- Turns a servo's arm: 0.18 N·m at stall, ±95° between stops. 50,000 a year.
- Datum: output axis at the ball bearing's underside, z up, driving pinion toward -x. At mid-travel the stop dog and the potentiometer's flat are toward +x.
- Ball bearing: bore 5.0, 2 wide, inner ring 5.9 outside; must slide off upward. Cover hole 5.2 to z = 2.7.
- Arm: 40-tooth spline, 4.5 across, 2 long, tip z = 5.8; M2, 4 deep; 18 N sideways.
- Driving pinion, 5.85 away: 8 teeth, module 0.3, 20°, shift +0.5, z = -4.5 to -0.25. Ratio 3.875, backlash 0.02.
- A loose gear runs on this part: bore 1.6, chamfered 0.15 at its top, z = -7.4 to -4.2.
- Bush: bore 1.2, z = -11.4 to -9.15, then a 118° cone to 1.7; 20 N sideways, plus any push on the arm.
- Potentiometer: sprung 1.2 D hole, flat 0.34 off axis, z = -14.1 to -11.8.
- Stop lugs: from 4.05 radius outward, above z = -1.4. Housing radius 4.9.

Gear, spline, stop and spindle share one axis, and all but the spindle carry the arm's torque. Metal injection moulding forms them together, where bar stock would need several cutting operations.

Tooth load is 180 / 4.65 = 39 N. On a 2.4 mm face this gives about 1,380 MPa at the pitch point, so the steel is 420 hardened to 48 HRC. The ratio sets 31 teeth.

The spindle is 1.57 mm where the loose gear runs and 1.17 mm in the bush, each with 0.03 mm of play. The cone between them seats in the bush and takes a push. At the root, 20 N x 6.2 mm gives 330 MPa, with a 0.2 mm fillet. Journal, spindle and cone are ground in one holding, so they run true to each other.

The hub is 5.8 mm across, so under a pull it touches only the bearing's inner ring. The dog is a flat-sided block 1.9 mm wide, over teeth that never mesh. Its flat faces spread the stop load better than a round pin.

The part in build123d (millimetres):

```python
"""Output gear. Its z = 0 is the wheel's underside, 4.1 below the brief's datum; constants ending in _Z are heights above the servo's base."""

import math
from build123d import *

FIT = 0.1
SHORT_LEAD_IN = 0.2
DECK_Z = 15.2
DECK_T = 1.0
CEILING_Z = 25.6
MODULE = 0.3
WHEEL_TEETH = {1: 29, 2: 31, 3: 30, 4: 31}
SHIFT = {1: 0.55, 2: 0.5, 3: 0.5, 4: 0.5}  # plus on the pinion, against undercut; minus on the wheel
WHEEL_Z = {1: 17.0, 2: 18.2, 3: 19.7, 4: 21.5}  # each at the bottom of its end play
WHEEL_T = {1: 0.8, 2: 1.0, 3: 1.4, 4: 2.4}
PRESSURE_ANGLE, BACKLASH = 20, 0.02  # backlash is cut on the wheels only
END_PLAY = 0.15
WHEEL_TIP_R = {k: MODULE * (WHEEL_TEETH[k] / 2 + 1 - SHIFT[k]) for k in SHIFT}
PIN_D = 1.2
RUNNING_PLAY = 0.03
RUNNING_BORE = {1: PIN_D + RUNNING_PLAY, 2: 1.6, 3: PIN_D + RUNNING_PLAY}
BUSH_BORE = 1.2
BUSH_NECK_BORE = 1.7
BUSH_FLANGE_T = 0.4
THRUST_Z = DECK_Z + DECK_T + BUSH_FLANGE_T  # the neck's bore ends here, in the drill's cone
TIP_Z, SPLINE_L = 31.4, 2.0
SPLINE_TEETH, SPLINE_D, SPLINE_ROOT_D = 40, 4.5, 4.16  # servo spline, 40 straight teeth
NECK_D, COLLAR_Z = 3.9, 28.5
ARM_SCREW_D, ARM_TAP_DRILL = 2.0, 1.6  # M2 arm screw
ARM_THREAD_L, ARM_HOLE_L = 4.0, 5.0
JOURNAL_D = 4.99
HUB_D, HUB_Z = 5.8, CEILING_Z - END_PLAY  # meets the inner ring only, under a pull
DOG_R, DOG_W, DOG_Z = WHEEL_TIP_R[4], 1.9, HUB_Z - FIT
SPINDLE_D, SPINDLE_END_D = RUNNING_BORE[2] - RUNNING_PLAY, BUSH_BORE - RUNNING_PLAY  # in the loose gear, and in the bush
SPINDLE_L, SPINDLE_TIP_D, SPINDLE_TIP_L, SPINDLE_ROOT_R = 10.0, 0.6, 0.5, 0.2
FLAT_X, FLAT_L = 0.35, 2.6  # the flat that turns the potentiometer
HANGING = (Align.CENTER, Align.CENTER, Align.MAX)


def level(z):
    return Plane.XY.offset(z)


def gear_outline(teeth, shift, tip_r, backlash=0.0):
    """Involute teeth, one of them on +X."""
    alpha, pitch_r = math.radians(PRESSURE_ANGLE), MODULE * teeth / 2
    base_r, root_r = pitch_r * math.cos(alpha), pitch_r - MODULE * (1.25 - shift)
    half = (MODULE * (math.pi / 2 + 2 * shift * math.tan(alpha)) - backlash) / (2 * pitch_r) + math.tan(alpha) - alpha
    start_r = max(base_r, root_r)
    flank = []
    for r in (start_r + (tip_r - start_r) * f for f in (0, 0.1, 0.3, 0.6, 1)):
        roll = math.acos(min(base_r / r, 1))
        flank.append((r, half - math.tan(roll) + roll))
    step, foot = 2 * math.pi / teeth, flank[0][1]

    def at(r, angle):
        return r * math.cos(angle), r * math.sin(angle)

    with BuildLine() as tooth:
        Spline([at(r, -a) for r, a in flank])
        ThreePointArc(at(tip_r, -flank[-1][1]), at(tip_r, 0), at(*flank[-1]))
        Spline([at(r, a) for r, a in reversed(flank)])
        ThreePointArc(at(root_r, foot), at(root_r, step / 2), at(root_r, step - foot))
        if start_r > root_r:
            Line(at(root_r, -foot), at(start_r, -foot))
            Line(at(start_r, foot), at(root_r, foot))
    with BuildSketch() as outline:
        make_face([edge.rotate(Axis.Z, k * 360 / teeth) for k in range(teeth) for edge in tooth.edges()])
    return outline.sketch


def wheel_teeth(stage):
    return gear_outline(WHEEL_TEETH[stage], -SHIFT[stage], WHEEL_TIP_R[stage], BACKLASH)


def spline_outline():
    with BuildSketch() as outline:
        Polygon(*[Vector((SPLINE_ROOT_D if k % 2 else SPLINE_D) / 2, 0).rotate(Axis.Z, k * 180 / SPLINE_TEETH) for k in range(2 * SPLINE_TEETH)], align=None)
    return outline.sketch


def drill_point(d):
    return d / 2 / math.tan(math.radians(59))


def spindle_profile():
    """The output's spindle as (radius, height) from its tip: lead-in, journal in the deck bush, thrust cone, and the axle of the loose gear."""
    cone = [(d / 2, THRUST_Z - WHEEL_Z[4] - drill_point(BUSH_NECK_BORE - d)) for d in (SPINDLE_END_D, SPINDLE_D)]
    return [(SPINDLE_TIP_D / 2, -SPINDLE_L), (SPINDLE_END_D / 2, SPINDLE_TIP_L - SPINDLE_L), *cone, (SPINDLE_D / 2, 0)]


def output_moulding(stock=0.0):
    """The output gear before its neck and tapped hole are cut, with the wheel's underside at 0; stock is the grinding allowance on journal and spindle, here none."""
    shoulder, collar, height = (z - WHEEL_Z[4] for z in (HUB_Z, COLLAR_Z, TIP_Z))
    journal_r = JOURNAL_D / 2 + stock
    with BuildPart() as gear:
        # Spline, chamfered at its tip
        extrude(level(collar) * spline_outline(), amount=height - collar)
        with Locations((0, 0, height)):
            Cone(SPLINE_ROOT_D / 2 - 0.05 + height, SPLINE_ROOT_D / 2 - 0.05, height, align=HANGING, mode=Mode.INTERSECT)
        # Journal, whose end shows as the collar under the spline
        with BuildSketch(Plane.XZ):
            Polygon((0, 0), (HUB_D / 2, 0), (HUB_D / 2, shoulder), (journal_r, shoulder),
                    (journal_r, collar - SHORT_LEAD_IN - stock), (journal_r - SHORT_LEAD_IN - stock, collar), (0, collar), align=None)
        revolve(axis=Axis.Z)
        # Wheel, and the stop dog in the part of its rim that never meshes
        extrude(wheel_teeth(4), amount=WHEEL_T[4])
        with BuildSketch():
            Rectangle(DOG_R, DOG_W, align=(Align.MIN, Align.CENTER))
            Circle(DOG_R, mode=Mode.INTERSECT)
        extrude(amount=DOG_Z - WHEEL_Z[4])
        # Spindle, whose stock grows toward the wheel for draft, and its flat
        with BuildSketch(Plane.XZ):
            Polygon((0, -SPINDLE_L), *((r + stock * (2 + z / SPINDLE_L), z) for r, z in spindle_profile()), (0, 0), align=None)
        revolve(axis=Axis.Z)
        fillet(gear.edges(Select.LAST).filter_by(GeomType.CIRCLE).group_by(Axis.Z)[-1].sort_by(SortBy.RADIUS)[0], SPINDLE_ROOT_R)
        with Locations((FLAT_X + stock, 0, -SPINDLE_L)):
            Box(SPINDLE_D, 2 * SPINDLE_D, FLAT_L, align=(Align.MIN, Align.CENTER, Align.MIN), mode=Mode.SUBTRACT)
    return gear.part


collar, height = COLLAR_Z - WHEEL_Z[4], TIP_Z - WHEEL_Z[4]
with BuildPart() as gear:
    add(output_moulding())
    # Neck under the spline
    with BuildSketch(level(collar)):
        Circle(SPLINE_D)
        Circle(NECK_D / 2, mode=Mode.SUBTRACT)
    extrude(amount=height - SPLINE_L - collar, mode=Mode.SUBTRACT)
    # Tapped hole for the arm screw
    with Locations((0, 0, height)):
        Cylinder(ARM_SCREW_D / 2, ARM_THREAD_L, align=HANGING, mode=Mode.SUBTRACT)
        Cylinder(ARM_TAP_DRILL / 2, ARM_HOLE_L, align=HANGING, mode=Mode.SUBTRACT)
    with Locations((0, 0, height - ARM_HOLE_L)):
        Cone(0, ARM_TAP_DRILL / 2, drill_point(ARM_TAP_DRILL), align=HANGING, mode=Mode.SUBTRACT)

result = gear.part
```
